Design a bracket that ties one run of a 16 mm toothed belt to a part beside a moving frame. Each robot has two, so 800 a year.

Origin: the frame's axis, at the bracket's mid-height. The frame fills x −35 to 35 and y up to 40, and slides past along z. The part that takes the bracket has a face at y = 35, from x 62 outward, with M4 threads at x 75, z ±6, and pressed 5 mm dowels at x 75, z ±17.

The belt run is centred at y 62.5, its smooth back at x 26, facing +x. A toothed plate, 50 mm long, clamps it from the other side; it has M4 threads at y 48.5 and 76.5, z ±15. The belt pulls with up to 520 N along z, in both directions.

The belt pulls 50 mm beside the fixing, so the bracket tries to turn with 520 x 0.05 = 26 N m. Two dowels 34 mm apart take that with about 760 N each, and the M4 screws hold the foot against the 14 N m that tips it off its face.

The shape is a foot and a web, milled from a sawn 6061 block and anodised, 50 mm high like the toothed plate. The foot is 8 mm thick and lies on the face at y 35. It stops at x 37, which leaves 2 mm beside the frame. The web begins at y 43, 3 mm behind it.

The web is 22 mm thick and ends in a flat face at x 26, on which the belt's back lies. Four M4 holes pass through it to the toothed plate, one pair on each side of the belt, so the belt itself isn't pierced.

The part in FreeCAD (millimetres):

```python
"""Product doubling grip."""

import math
import FreeCAD as App
import Part
from FreeCAD import Vector

RIGHT = Vector(1, 0, 0)
BACK = Vector(0, 1, 0)
UP = Vector(0, 0, 1)
CLEAR = {3: 3.4, 4: 4.5, 5: 5.5, 6: 6.6, 8: 9, 10: 11, 12: 13.5}
SLIP = 0.02  # reamed holes for dowels

# The section of the AT5 timing belt
AT5_PITCH = 5
AT5_BACK = 1.5
AT5_TOOTH = 1.2
AT5_CORD = 0.6  # from a pulley's tips to the pitch line
AT5_LEDGE = 3  # a clamp's ledges begin so far beside the belt

SHIM = 1.5  # DIN 988
Y_DRIVE_TEETH = 30
Y_DRIVE_TIP = round(Y_DRIVE_TEETH * AT5_PITCH / (2 * math.pi) - AT5_CORD, 1)
LEDGE_SCREW = 3
DOUBLING_W = 16
RIM = 3  # by which a pulley is wider than its belt on each side
CARRIER_T = 10
GRIP_L = 50
LOOP_R = Y_DRIVE_TIP + AT5_TOOTH + AT5_BACK  # to the back of a closed belt

# The product arm
HALF_W = 35
REAR = 40  # from the axis to the face with the doubling belt
GUIDE_HEIGHT = 30
FACE = HALF_W + GUIDE_HEIGHT
STAGE_W = 70

DOUBLING_WEB = 22


def bore(d, mouths, way, depth):
    """Holes that go in against the way that their mouths look."""
    return [Part.makeCylinder(d / 2, depth, p, -way) for p in mouths]


def pair(half, about=0):
    return about - half, about + half


def doubling_grip():
    """One on the upright and one on the final stage hold the two runs of the doubling belt"""
    near, edge, foot, end, web = HALF_W + 2, STAGE_W / 2, REAR + 3, REAR + 41, LOOP_R + DOUBLING_WEB
    corners = [(LOOP_R, foot), (near, foot), (near, edge), (FACE + 20, edge),
               (FACE + 20, foot), (web, foot), (web, end), (LOOP_R, end)]
    points = [Vector(x, y, -GRIP_L / 2) for x, y in corners]
    grip = Part.Face(Part.makePolygon(points + points[:1])).extrude(UP * GRIP_L)

    doubling_y = REAR + CARRIER_T + SHIM + RIM + DOUBLING_W / 2
    doubling_screws = [Vector(web, y, z)
                       for y in pair(DOUBLING_W / 2 + AT5_LEDGE + LEDGE_SCREW, doubling_y)
                       for z in pair(15)]
    foot_screws = [Vector(FACE + 10, foot, z) for z in pair(6)]
    # They take the twist of the belt's pull, which acts beside the foot.
    dowels = [Vector(FACE + 10, edge, z) for z in pair(17)]

    holes = bore(CLEAR[4], doubling_screws, RIGHT, DOUBLING_WEB)
    holes += bore(CLEAR[4], foot_screws, BACK, foot - edge)
    holes += bore(5 + SLIP, dowels, -BACK, foot - edge)
    return grip.cut(holes)


result = doubling_grip()
Part.show(result)
```
